- Carries one motor of a spraying drone at the end of a folding arm.
- Datum: the hinge's shoulder, x outward.
- Hinge: a stub 37.8 mm across and 50 mm long enters the part, to be bonded and riveted at x = 10.
- Outside: a locking sleeve goes on from the tip. Its 40.4 mm bore, with a 40 × 2 O-ring, then slides between x = 22 and 122; toward the hinge the sleeve is wider, and clears the rivets' heads.
- Motor: a split clamp, bored to 40.1 mm, sits from x = 283 to 379, with the rotor's axis at x = 335. It slides on from the tip with its cables already hanging through a 24 mm hole in its top, at x = 355.
- Tip: a lamp plugs the end. Two M3 screws from the sides, at x = 373, hold it and keep the motor upright.
- Load: 156 N of lift at the rotor. The maker can't work carbon fibre.
- 8,000 a year, in spray.

Sleeve and clamp ask for a 40 mm outside. A plain 6061-T6 tube with a 1 mm wall provides it, and leaves a 38 mm bore for the stub with 0.1 mm of glue all round. Bending is worst where the stub ends: 156 N × 285 mm = 44.5 N m over 1,166 mm³, or 38 MPa. So 1 mm is strong enough, and between stub and rotor the tube bends by only 0.75 mm.

It is sawn to 379 mm, and both ends are chamfered 0.4 mm, so that the tip enters sleeve and clamp. Three 3.1 mm holes take the rivets.

The one special feature is a 16 mm slot in the top, open at the tip and 40 mm long. Without it, the cables hanging from the clamp would stop the motor from sliding on. It lies near the tip, where bending is small. A cross hole takes the lamp's screws.

The slot's edges are rounded by 0.3 mm, inside and out. The motor's two supply cables, 4.5 mm thick, pass them with only 0.75 mm to spare and could chafe through on sharp ones, and the sleeve's O-ring is drawn over them. The slot's corners at the tip and the cross hole are deburred. After that the tube is anodised against the spray.

The model, in CadQuery:

```python
"""Outer tube, along z from the hinge's shoulder: z here is the brief's x, and y is up.

ROTOR_X, OUTER_X and TONGUE_RIVET_X are measured from the drone's centre; MOUNT_TO, CABLE_X and LENS_SCREW_X from the rotor's axis.
"""

import cadquery as cq

ROTOR_X = 708
TUBE_D = 40
OUTER_WALL = 1
TUBE_CHAMFER = 0.4
RIVET_D = 3
OUTER_X = 373
TONGUE_RIVET_X = 383
MOUNT_TO = 44
CABLE_X = 20
CABLE_SLOT = 16
SLOT_EDGE_R = 0.3
LENS_SCREW_X = 38
LENS_SCREW_HOLE = 3.1

OUTER_LENGTH, CABLE_SLOT_AT = ROTOR_X + MOUNT_TO - OUTER_X, ROTOR_X + CABLE_X - CABLE_SLOT / 2 - OUTER_X
RIVET_AT = TONGUE_RIVET_X - OUTER_X
LENS_SCREW_AT = ROTOR_X + LENS_SCREW_X - OUTER_X


def make_outer_tube():
    part = cq.Workplane("XY").circle(TUBE_D / 2).circle(TUBE_D / 2 - OUTER_WALL).extrude(OUTER_LENGTH)

    side_rivets = cq.Workplane("YZ").center(0, RIVET_AT).circle((RIVET_D + 0.1) / 2).extrude(TUBE_D, both=True)
    top_rivet = cq.Workplane("XZ").center(0, RIVET_AT).circle((RIVET_D + 0.1) / 2).extrude(-TUBE_D)
    lens_screw = cq.Workplane("YZ").center(0, LENS_SCREW_AT).circle(LENS_SCREW_HOLE / 2).extrude(TUBE_D, both=True)
    part = part.cut(side_rivets).cut(top_rivet).cut(lens_screw)

    # an open slot lets the drive slide on with its cables
    slot = (
        cq.Workplane("XZ")
        .center(0, OUTER_LENGTH)
        .slot2D(2 * (OUTER_LENGTH - CABLE_SLOT_AT) + CABLE_SLOT, CABLE_SLOT, 90)
        .extrude(-TUBE_D)
    )
    part = part.cut(slot)

    # The slot's long edges, inside and out, are rounded for the cables and the sleeve's O-ring
    part = (
        part.edges()
        .filter(lambda edge: edge.Length() > CABLE_SLOT and edge.Center().y > 0.4 * TUBE_D)
        .fillet(SLOT_EDGE_R)
    )

    # A double cone of 45 degrees chamfers both ends; it comes last, as the rounding reaches past the chamfer
    rim = TUBE_D / 2 - TUBE_CHAMFER
    double_cone = (
        cq.Workplane("XZ")
        .polyline([(0, -rim), (rim + OUTER_LENGTH / 2, OUTER_LENGTH / 2), (0, OUTER_LENGTH + rim)])
        .close()
        .revolve(360, (0, 0, 0), (0, 1, 0))
    )
    return part.intersect(double_cone)


result = make_outer_tube()
```
